The plate joins a cable guide's frame to the tube that holds it in a duct, and stops the tool at the duct's mouth.

Datum: the tube's axis, and the plate's front face toward the frame.

- Frame: two uprights bear on the front face, 70 to 105 mm either side of the axis. They run from far below to 90 above.
- Four M10 countersunk bolts, heads 22.4 mm across, at 88 mm either side and 22.5 above and below. The owner undoes them to change duct size.
- Tube: 95 mm outside, 5.5 mm wall, through the plate, with a 100 mm lip on the front face.
- Duct: 100 mm bore. Its mouth meets the back face, where nothing may stand proud.
- Load: 3.9 kN toward the duct and 3.9 kN down, both acting 450 below the axis, and 1.5 times that in overload.
- Width up to 215 mm.
- Wet chambers; 1,000 a year.

The load acts far below the axis, so the uprights push on the plate's lower edge and pull at the upper bolts. The plate therefore reaches 110 mm down but only 80 up. The upper bolts then stand 132 mm above the lower edge and take about 3.5 kN each, which is light work for M10.

It is 15 mm S355, laser cut, with the bolt holes drilled 12 mm and countersunk. Fifteen is under three times the tube's wall, so the weld can still fuse both without burning through the tube. The sinks are 22.6 mm across for 22.4 mm heads, which puts the heads 0.1 mm below the back face.

The centre hole is 96 mm. That leaves 1 mm of play for the taper of a laser cut, and the 100 mm lip still covers the edge. The outline is 210 mm wide at the bolts, to match the uprights, and narrows to 180 at top and bottom, with R10 corners.

The model, in CadQuery:

```python
"""End plate."""

import cadquery as cq

ANGLE = 35
HEEL_Y = 70
SPIGOT_D = 95
END_W, END_NARROW_W, END_EAR, END_ABOVE, END_CORNER_R = 2 * (HEEL_Y + ANGLE), 180, 40, 80, 10
END_T, END_BELOW = 15, 110  # thickness and lower edge
END_SIDE = [(END_NARROW_W / 2, END_ABOVE), (END_W / 2, END_EAR), (END_W / 2, -END_EAR), (END_NARROW_W / 2, -END_BELOW)]
END_HOLE = SPIGOT_D + 1
BOLT_Y, BOLT_PITCH, BOLT_HOLE = 88, 45, 12
BOLT_SPOTS = [(y, z) for y in (-BOLT_Y, BOLT_Y) for z in (-BOLT_PITCH / 2, BOLT_PITCH / 2)]
SINK_D = 22.6  # for ISO 10642 M10

plate = (
    cq.Workplane("XY")
    .polyline([(-x, y) for x, y in END_SIDE] + END_SIDE[::-1])
    .close()
    .extrude(END_T)
    .edges("|Z")
    .fillet(END_CORNER_R)
    .faces(">Z")
    .workplane(origin=(0, 0, END_T))
    .hole(END_HOLE)
    .pushPoints(BOLT_SPOTS)
    .cskHole(BOLT_HOLE, SINK_D, 90)
)

result = plate
```
